A touch bar across each end of a slow cart hangs on two levers. When the bar meets a person, both levers must swing and release their switches.

Datum: the lever's pivot; x forward, z up, in mm.

- Pivot: a 10 mm pin with a plastic bush, 12 mm outside and 4.5 mm long in its seat.
- Bar: a 12 mm steel tube, welded to the lever's side from (−19, −79) to (11, −95). Its front is at (184, −191). It takes 10 N to start, or about 45 N against rubber or bark, which grip it as it swings back and down.
- Rest pin, 8 mm, at (15, −98); end pin, 8 mm, at (−39, −49), met after 16° of swing.
- Switch plunger at (−34, −94), held down at rest and free once the bar moves back.
- Return: a tension spring from (−63, −99), 33 N at 61 mm between hooks.

800 a year, outdoors.

Every contact lies in one plane, so the lever can be a single laser-cut plate and needs no bending. S355, 4.76 mm thick, welds well to the tube and fully seats the 4.5 mm bush.

The profile is drawn from its contacts. The front edge, at x 11, rests on the rest pin. A toe runs back over the switch with its underside at z −93.6. As the bar is pushed back, points behind the pivot rise, so the toe lifts off the plunger at once. The neck is cut back to x −20 above the toe, which leaves room for the end pin until 16° is reached.

A rear arm carries the spring's post at (−47, −36). The spring then pulls 37 mm from the pivot: 33 × 37 = 1.2 N m per lever. Two levers hold the bar with 2.4 N m / 0.191 m = 13 N, less what the bar's weight and the switches take off, which is close to the 10 N wanted.

The part in CadQuery (millimetres):

```python
"""Bumper lever."""

import cadquery as cq

PLATE = 4.76
LEVER_BORE = 12
LEVER_NECK = (-20, 11)
LEVER_POST = (-47, -36)
SWITCH_AT = (-40, -102.5)

SWITCH_TOP = SWITCH_AT[1] + 8.9  # the plunger, pressed 0.65 past its switching point

rear, front = LEVER_NECK
# the spring's arm, the neck with the bar welded across its foot, a toe over the switch and a heel for the rest pin
corners = [  # (x, z, corner radius)
    (front, front, 9),
    (-7, front, 9),
    (-57, -35, 5),
    (-49, -45, 5),
    (rear, -36, 4),
    (rear, -66, 3),
    (-42, -80, 3),
    (-42, SWITCH_TOP, 2),
    (1, SWITCH_TOP, 1),
    (5, -103, 1),
    (front, -103, 1),
]

part = (
    cq.Workplane("XZ")
    .polyline([(x, z) for x, z, _ in corners])
    .close()
    .moveTo(0, 0)
    .circle(LEVER_BORE / 2)
    .moveTo(*LEVER_POST)
    .circle(4 / 2)
    .extrude(PLATE / 2, both=True)
)
for x, z, radius in corners:
    part = part.edges("|Y").edges(cq.selectors.NearestToPointSelector((x, 0, z))).fillet(radius)

result = part
```
